A racing drone's video antenna screws to an SMA bulkhead socket, and this sloping panel holds the socket at the rear of the camera pod. Measured from the panel's middle at its fixing slots, the pod's walls have inner faces at 14 mm to each side and are 2 mm thick. Their slots are cut 0.02 mm narrower than each lot of sheet measures, so 1.48 mm wide for 1.5 mm sheet, with straight flanks 5 mm long, and screws draw the walls together against 28 mm spacers. One spacer, 6 mm across at its ends and 4.8 mm in the middle, crosses 5 mm down the slope and 11 mm above the panel, on the antenna's side. The socket needs a 6.5 mm hole and room for its nut. Antennas are short stubs or flexible ones. Production is 1,000 yearly, for use outdoors.

The antenna must pass the spacer, and that places the socket. I put its hole 15 mm down the slope, so the antenna's axis runs 15 - 5 - 2.4 = 7.6 mm from the surface of the spacer's middle, which leaves room for the nut.

The panel is routed from 1.5 mm phenolic laminate, which doesn't shield the antenna. A tab 5 mm long on each side sits in the wall's slot. The shoulders below the tabs are 28.08 mm apart, so the walls pinch them when the spacers' screws are tight. Small round reliefs let them seat.

From the shoulders the panel narrows in smooth curves to a ring of 6 mm radius round the hole. That leaves 2.75 mm of material for the nut to bear on.

The short tabs are the weak point. A long, stiff antenna would lever them out in a crash, so the panel suits stubs and flexible antennas only.

CAD program (CadQuery, mm):

```python
"""Antenna plate: x across the pod, y up the slope from the middle of the tabs, z = 0 on the underside."""

import math

import cadquery as cq

SLIP = 0.1  # the tabs end so far short of the walls' outer faces
PINCH = 0.04  # a plate's edge stands so far proud of the face that screws draw onto it
OUTSIDE_R = 0.5
RELIEF_R = 0.8  # in the corners of a notch or beside a tab
POD_W = 28  # standard FPV camera body, 28 x 28
SIDE_T = 2
PANEL_T = 1.5
PANEL_HALF = POD_W / 2 + PINCH  # the standoff screws draw the pod's sides onto the shoulders
TAB_END = POD_W / 2 + SIDE_T - SLIP
ANTENNA_TAB = 5
SMA_D = 6.5  # standard SMA bulkhead socket
SMA_DROP, SMA_RING_R = 15, 6
SHOULDER, NECK = -5.5, (9.5, -7)  # the shoulder's lower corner, and the corner where the neck begins
NECK_END, NECK_R = -12, 8

ring_mid = SMA_RING_R * math.sqrt(0.5)

# the right half, from the foot of the ring round to the top of the tab
plate = (
    cq.Workplane("XY")
    .moveTo(0, -SMA_DROP - SMA_RING_R)
    .threePointArc((ring_mid, -SMA_DROP - ring_mid), (SMA_RING_R, -SMA_DROP))
    .lineTo(SMA_RING_R, NECK_END)
    .lineTo(*NECK)
    .lineTo(PANEL_HALF, SHOULDER)
    .lineTo(PANEL_HALF, -ANTENNA_TAB / 2 - 2 * RELIEF_R)
    .threePointArc(
        (PANEL_HALF - RELIEF_R, -ANTENNA_TAB / 2 - RELIEF_R),
        (PANEL_HALF, -ANTENNA_TAB / 2),
    )
    .lineTo(TAB_END, -ANTENNA_TAB / 2)
    .lineTo(TAB_END, ANTENNA_TAB / 2)
    .lineTo(0, ANTENNA_TAB / 2)
    .close()
    .extrude(PANEL_T)
)

for x, y, radius in [
    (SMA_RING_R, NECK_END, NECK_R),
    (*NECK, NECK_R),
    (PANEL_HALF, SHOULDER, OUTSIDE_R),
    (TAB_END, -ANTENNA_TAB / 2, OUTSIDE_R),
    (TAB_END, ANTENNA_TAB / 2, OUTSIDE_R),
]:
    corner = cq.selectors.NearestToPointSelector((x, y, PANEL_T / 2))
    plate = plate.edges("|Z").edges(corner).fillet(radius)

plate = (
    plate.mirror("YZ", union=True)
    .faces(">Z")
    .workplane(origin=(0, -SMA_DROP, PANEL_T))
    .hole(SMA_D)
)

result = plate
```
